Each main rotor blade of our helicopter turns in pitch on a spindle that ties it to the hub. Distances run outward from the mast.

The hub's arm has a bore from 41 to 85 mm, which may be up to 24 mm wide, crossed by a 12 mm hole at 62. The blade grip turns on two bearings, 17 × 35 × 10, at 94 to 104 and 136 to 146 mm, with a 17 mm thrust bearing between. All of these push outward. The grip is closed at 152 mm, apart from a recess 18 mm wide that goes to 160.

The pull is 15 kN in normal running and 19.8 kN at overspeed. Drive adds 560 N sideways, acting at 200 mm. The life is long, with a load cycle at every start. We need 600 a year.

Start at the cross hole. In a 17 mm shaft, a 12 mm hole leaves 41 mm²: 366 MPa at 15 kN, and three times that at the hole's edge, past yield. So the root fills the 24 mm bore, which leaves 177 mm² and 85 MPa.

Bearings can't pass that root. They slide on from outboard over a 17 mm journal, and an M10 thread, 20 mm deep in the end, takes a screw and washer to hold them. A 3 mm washer and 10 mm head end at 159, inside the recess. Round the thread 148 mm² remain, at 101 MPa.

The worst place is the step at 84.8 mm. Pull gives 66 MPa and drive 560 N × 115 mm = 64 N m, another 134. A 1.5 mm fillet keeps the notch factor near 1.8, so about 360 MPa, or 400 at overspeed. 42CrMo4 hardened to 40 HRC yields at about 1,050. It is turned, hardened, then ground on its outside and in the cross hole.

CAD program (OpenSCAD, mm):

```openscad
// Spindle.

$fn = 96;

eps = 0.01;

YOKE_END = 85;
SPINDLE_D = 17;
SPINDLE_BOLT_X = 62;
SPINDLE_ROOT_D = 24;
SPINDLE_PIN_D = 12;
SPINDLE_SHOULDER = YOKE_END - 0.2;
SPINDLE_START = 42;
SPINDLE_END = 146;
SPINDLE_FILLET = 1.5;
SPINDLE_EDGE = 0.5;
SPINDLE_TAP_D = 10;
SPINDLE_TAP_PITCH = 1.5;
SPINDLE_TAP_DEPTH = 20;

// A shaft with two lands, chamfered ends and a fillet at the shoulder.
module shaft() {
    r0 = (SPINDLE_ROOT_D - 0.01) / 2;
    r1 = (SPINDLE_D - 0.01) / 2;
    steps = 24;
    rotate_extrude()
        polygon([
            [0, SPINDLE_START],
            [r0 - SPINDLE_EDGE, SPINDLE_START],
            [r0, SPINDLE_START + SPINDLE_EDGE],
            [r0, SPINDLE_SHOULDER],
            for (i = [0 : steps])
                let (a = 270 - 90 * i / steps)
                [r1 + SPINDLE_FILLET * (1 + cos(a)),
                 SPINDLE_SHOULDER + SPINDLE_FILLET * (1 + sin(a))],
            [r1, SPINDLE_END - SPINDLE_EDGE],
            [r1 - SPINDLE_EDGE, SPINDLE_END],
            [0, SPINDLE_END]
        ]);
}

// A tapped hole down from the origin. A tap drill goes three pitches further than the thread, and the hole ends in the drill's point.
module tap(d, pitch, depth) {
    r = d / 2;
    core = r - pitch / 2;
    end = depth + 3 * pitch;
    rotate_extrude()
        polygon([
            [0, eps],
            [0, -end - 0.6 * core],
            [core, -end],
            [core, -depth],
            [r, -depth],
            [r, eps]
        ]);
}

difference() {
    shaft();
    translate([0, 0, SPINDLE_BOLT_X])
        rotate([0, 90, 0])
            cylinder(d = SPINDLE_PIN_D, h = SPINDLE_ROOT_D + 2, center = true);
    translate([0, 0, SPINDLE_END])
        tap(SPINDLE_TAP_D, SPINDLE_TAP_PITCH, SPINDLE_TAP_DEPTH);
}
```
